Four driven wheels carry a site robot; this part joins each one's tyre, bearings, drive and brake. Distances run outward along the axle from the foot's face.
- Tyre: bonded on, bore 111 mm, from 3 to 37.
- Two bearings 17 × 30 × 7, side by side from 12 to 26; the axle inboard of them is 20 thick.
- Drive cap: a 30 mm spigot from 26 to 33, flange 48, six M3 screws on a 41 circle.
- Brake gear: bore 35, from 8.5 to 14.5, 71 across, six M3 on 41.
- The brake's pinion reaches 51 from the axis, between 8 and 20.5.
- A fixed felt ring seals against a 106 mm bore, from 3 to 7.
- Any openings outboard get a glued-in 2 mm ring behind them.
- Load: 1,300 N at the tyre, 9.2 N m from the brake.
- Wet concrete dust. 40 a year.

Almost every fit here is round and on one axis, so this is a turned part, in 6061-T6, with the windows milled afterwards.

The gear and its pinion need a hollow drum inside the rim. That pushes the web outboard, to between 27 and 33, where it clears the pinion's end at 20.5 and leaves room for the closing ring. The rim is 2.5 mm thick, between the 106 bore for the felt and the 111 seat of the tyre.

The bearings sit in one bore under the tyre. Their middle is at 19 and the tyre's at 20, so 1,300 N hardly tilts them. A lip of 26 mm bore stops them inboard. The bearings' bore runs on to the outer face and centres the drive cap.

Gear and cap both use six M3 screws on a 41 circle. I turn one set by 30°, as in line the blind holes would end only 1.5 mm apart. The brake's 9.2 N m puts only 75 N on each screw. Ten windows lighten the web. The hub is anodised, but wet cement is alkaline and attacks even that layer, so it must be rinsed off.

The part in CadQuery (millimetres):

```python
"""Wheel hub."""

import cadquery as cq

WHEEL_W = 34
PITCH = {3: 0.5, 4: 0.7, 5: 0.8, 6: 1}
LEAD_IN = 0.5
TIGHT = 0.01
SLIP = 0.03
BEARINGS = {"6800": (10, 19, 5), "6801": (12, 21, 5), "6903": (17, 30, 7), "7001": (12, 28, 8)}
STUB_SEAT = 12
WHEEL_BEARING = BEARINGS["6903"]
HUB_BORE = WHEEL_BEARING[1] - TIGHT
WHEEL_MID = 20  # from the foot's face
RIM_R = 55.5
SPOKES = 10
HUB_PCD = 41
HUB_SCREWS = 6
HUB_FACE = 33
DRUM_D = 106
WEB_Z = 27
PARK_GEAR_Z = 8.5
PARK_GEAR_T = 6
PARK_GEAR_BORE = 35


def ring(pcd, count, z, start=0):
    """Points on a bolt circle about z."""
    return cq.Workplane("XY", origin=(0, 0, z)).polarArray(pcd / 2, start, 360, count)


def tap(body, points, way, m, depth):
    """Blind tapped holes: the thread at its major diameter, and the core hole two pitches deeper."""
    thread = points.circle(m / 2).extrude(way * depth)
    core = points.circle((m - PITCH[m]) / 2).extrude(way * (depth + 2 * PITCH[m]))
    return body.cut(thread).cut(core)


def section(*points):
    """Half section of a round piece from (diameter, z); a third number chamfers that corner."""
    spots, path = [cq.Vector(p[0] / 2, p[1]) for p in points], []
    for k, p in enumerate(points):
        near = [spots[k - 1], spots[(k + 1) % len(spots)]]
        path += [spots[k] + (q - spots[k]).normalized() * p[2] for q in near] if len(p) > 2 else [spots[k]]
    return cq.Workplane("XZ").polyline([(p.x, p.y) for p in path]).close()


inner, outer, boss, spigot = WHEEL_MID - WHEEL_W / 2, WHEEL_MID + WHEEL_W / 2, PARK_GEAR_Z + PARK_GEAR_T, PARK_GEAR_BORE - SLIP

hub = section(
    (HUB_BORE, STUB_SEAT),
    (26, STUB_SEAT),
    (26, PARK_GEAR_Z + 1),
    (spigot, PARK_GEAR_Z + 1, LEAD_IN),
    (spigot, boss),
    (48, boss),
    (48, WEB_Z),
    (DRUM_D, WEB_Z),
    (DRUM_D, inner, 1),
    (2 * RIM_R, inner, LEAD_IN),
    (2 * RIM_R, outer, LEAD_IN),
    (2 * RIM_R - 8, outer),
    (2 * RIM_R - 8, HUB_FACE),
    (HUB_BORE, HUB_FACE, LEAD_IN),
).revolve(360, (0, 0, 0), (0, 1, 0))

window = (
    cq.Sketch()
    .polygon([(25.5, -5.6), (47.5, -12.6), (49.5, 0), (47.5, 12.6), (25.5, 5.6), (25.5, -5.6)])
    .vertices("not >X")
    .fillet(3.5)
    .reset()
    .vertices(">X")
    .fillet(20)
    .reset()
)
opening = cq.Workplane("XY", origin=(0, 0, WEB_Z)).placeSketch(window).extrude(HUB_FACE - WEB_Z)
for k in range(SPOKES):
    hub = hub.cut(opening.rotate((0, 0, 0), (0, 0, 1), 360 * k / SPOKES))

hub = tap(hub, ring(HUB_PCD, HUB_SCREWS, HUB_FACE), -1, 3, 7.5)
hub = tap(hub, ring(HUB_PCD, HUB_SCREWS, boss, 30), 1, 3, 7.5)

result = hub
```
